This contact picks up the plus pole of an AA cell in a toy's battery bay and hands the current, 0.13 A running and 0.44 A at stall, to a soldered lead.

It is pushed into a plastic slot and must stay there without a fastener. Datum: the slot's back face, at the bay's floor. The slot is 12.84 mm wide at the floor, 13.15 at its rim 14.7 mm up, and 0.5 to 0.8 mm thick. The cell's axis lies 7.3 mm above the floor. Its 5.1 mm cap comes to rest 0.4 mm in front of the back face. A cell put in backwards stops on shoulders 1.6 mm in front, and must not touch. The gap between the shoulders, which lets the cap through, is 6.2 mm wide at the rim and 5.9 at the floor.

The lead joins beyond the floor, which is 1.2 mm thick and has a window 3.6 mm square beginning at the back face. Past it, a shelf runs at about the level of that face. 50,000 a year.

Spring, plate and solder tab can all come from one strip, so I stamp and bend it from 0.2 mm stainless spring steel 301 and plate it with nickel for soldering.

The plate is 12.9 × 14.5 mm. A barb on each edge stands out 0.25 mm and bites into the slot.

The spring is a tongue cut from the plate itself, 5 mm wide and 7.7 long, rooted near the top and pointing down past the cell's axis. Free, it is bent out 5.5°, which lifts its tip 7.7 × sin 5.5° = 0.74 mm. With the strip's thickness its front stands at 0.94. The cap, at 0.4, pushes it in by 0.5 mm, nearly flat, to about 1.5°. It is drawn free, so the drawn tongue runs 0.5 mm into the cap.

A reversed cell, stopped at 1.6, sets the limit to this bend. The plate has at least 0.3 mm of play in the slot, and at the height of the tongue's tip it can stand 0.35 mm forward of the datum. With a bend of 7.5° the front would stand at 1.2, and a reversed cell would stay 0.4 mm away only while the plate lies on the back face. With the plate forward less than 0.1 mm would be left, which is too little. At 5.5° it stays 1.6 - 0.94 - 0.35 = 0.3 mm away at worst.

The 3.2 mm tab leaves through the floor, then turns up 45° to stand clear of the shelf. It rises about 3 mm, so it still passes the window when the contact is pushed in. A 1.5 mm hole takes the wire.

CAD program (build123d, mm):

```python
"""Plus contact, its tongue drawn free. The plate's back lies on z = 0, x runs up from the bay's floor, and the cell's axis is at y = 0."""

import math
from build123d import *

DRAFT = 0.6
CELL_STEP = 14.6
STRIP, STRIP_RADIUS, CONTACT_HALF, CONTACT_HEIGHT, CONTACT_CORNER = 0.2, 0.8, 6.45, 14.5, 0.5
BARB, BARB_AT = 0.25, (2, 4)
LEAF = 9.6
LEAF_TIP = 4
LEAF_ROOT = 13.4
LEAF_LENGTH = 9.5
LEAF_ANGLE = 171.5
TONGUE = 5
TONGUE_ROOT = 13.2
TONGUE_LENGTH = 7.7
TONGUE_GAP = 0.6
TONGUE_ANGLE = 5.5  # free; keeps the tongue off a reversed cell even when the plate stands forward in its slot
TAB = 3.2
TAB_ROOT = -1.6
TAB_LENGTH = 3.8
TAB_ANGLE = 45
TAB_HOLE = 1.5
TAB_HOLE_AT = 2.3


def pad(x0, x1, y0, y1, corner=0):
    with BuildSketch() as outline:
        with Locations(((x0 + x1) / 2, (y0 + y1) / 2)):
            if corner:
                RectangleRounded(abs(x1 - x0), abs(y1 - y0), corner)
            else:
                Rectangle(abs(x1 - x0), abs(y1 - y0))
    return outline.sketch


def disc(x, y, diameter):
    with BuildSketch() as outline:
        with Locations((x, y)):
            Circle(diameter / 2)
    return outline.sketch


def shape(corners):
    with BuildSketch() as outline:
        Polygon(*corners, align=None)
    return outline.sketch


def drawn(outline, z0, z1, angle=DRAFT):
    """An outline drawn from z0 to z1, narrowing by the mould's draft."""
    way, prisms = (0, 0, math.copysign(1, z1 - z0)), []
    for face in outline.faces():
        with BuildPart() as prism:
            extrude(face.moved(Pos(Z=z0)), amount=abs(z1 - z0), dir=way)
            if angle:
                draft(prism.faces() - prism.faces().filter_by(Axis.Z), Plane((0, 0, z0), z_dir=way), angle)
        prisms += prism.solids()
    return Part(prisms)


def flap(root, y, way, angle, width, leg):
    """Strip that leaves a contact's plate at x = root, toward +x (1) or -x (-1), bends up by angle and runs on as leg."""
    outer = STRIP_RADIUS + STRIP
    with BuildPart() as part:
        revolve(Plane.YZ * pad(-width / 2, width / 2, 0, STRIP), Axis((0, 0, outer), (0, -1, 0)), angle)
        with Locations(Pos(Z=outer) * Rot(Y=-angle) * Pos(Z=-outer)):
            add(drawn(leg, 0, STRIP, 0))
    return part.part.moved(Location((root, y, 0), 90 - 90 * way))


LEAF_RELIEF, TONGUE_RELIEF = LEAF_ROOT - TONGUE_GAP, TONGUE_ROOT + TONGUE_GAP / 2
TONGUE_WINDOW = TONGUE_LENGTH + math.radians(TONGUE_ANGLE) * (STRIP_RADIUS + STRIP / 2) + TONGUE_GAP
plus = 0
minus = None

bridge = None not in (plus, minus)
half = CONTACT_HALF + bridge * CELL_STEP / 2
with BuildPart() as part:
    with BuildSketch():
        add(pad(0, CONTACT_HEIGHT, -half, half, CONTACT_CORNER))
        for edge in (1, -1):
            add(shape([(BARB_AT[0], edge * half), (BARB_AT[1], edge * half), (BARB_AT[1], edge * (half + BARB))][::edge]))
        if bridge:
            add(disc(CONTACT_HEIGHT / 2, 0, TAB_HOLE), mode=Mode.SUBTRACT)
        else:
            add(pad(TAB_ROOT, 1, -TAB / 2, TAB / 2))
        if plus is not None:
            add(pad(TONGUE_ROOT - TONGUE_WINDOW, TONGUE_RELIEF, plus - TONGUE / 2 - TONGUE_GAP, plus + TONGUE / 2 + TONGUE_GAP), mode=Mode.SUBTRACT)
            add(pad(TONGUE_ROOT, TONGUE_RELIEF, plus - TONGUE / 2, plus + TONGUE / 2))
        if minus is not None:
            add(pad(LEAF_RELIEF, CONTACT_HEIGHT, minus - LEAF / 2 - TONGUE_GAP, minus + LEAF / 2 + TONGUE_GAP), mode=Mode.SUBTRACT)
            add(pad(LEAF_RELIEF, LEAF_ROOT, minus - LEAF / 2, minus + LEAF / 2))
    extrude(amount=STRIP)
    if plus is not None:
        add(flap(TONGUE_ROOT, plus, -1, TONGUE_ANGLE, TONGUE, pad(0, TONGUE_LENGTH, -TONGUE / 2, TONGUE / 2)))
    if minus is not None:
        add(flap(LEAF_ROOT, minus, 1, LEAF_ANGLE, LEAF, shape([(0, -LEAF / 2), (LEAF_LENGTH, -LEAF_TIP / 2), (LEAF_LENGTH, LEAF_TIP / 2), (0, LEAF / 2)])))
    if not bridge:
        add(flap(TAB_ROOT, 0, -1, TAB_ANGLE, TAB, pad(0, TAB_LENGTH, -TAB / 2, TAB / 2) - disc(TAB_HOLE_AT, 0, TAB_HOLE)))

result = part.part
```
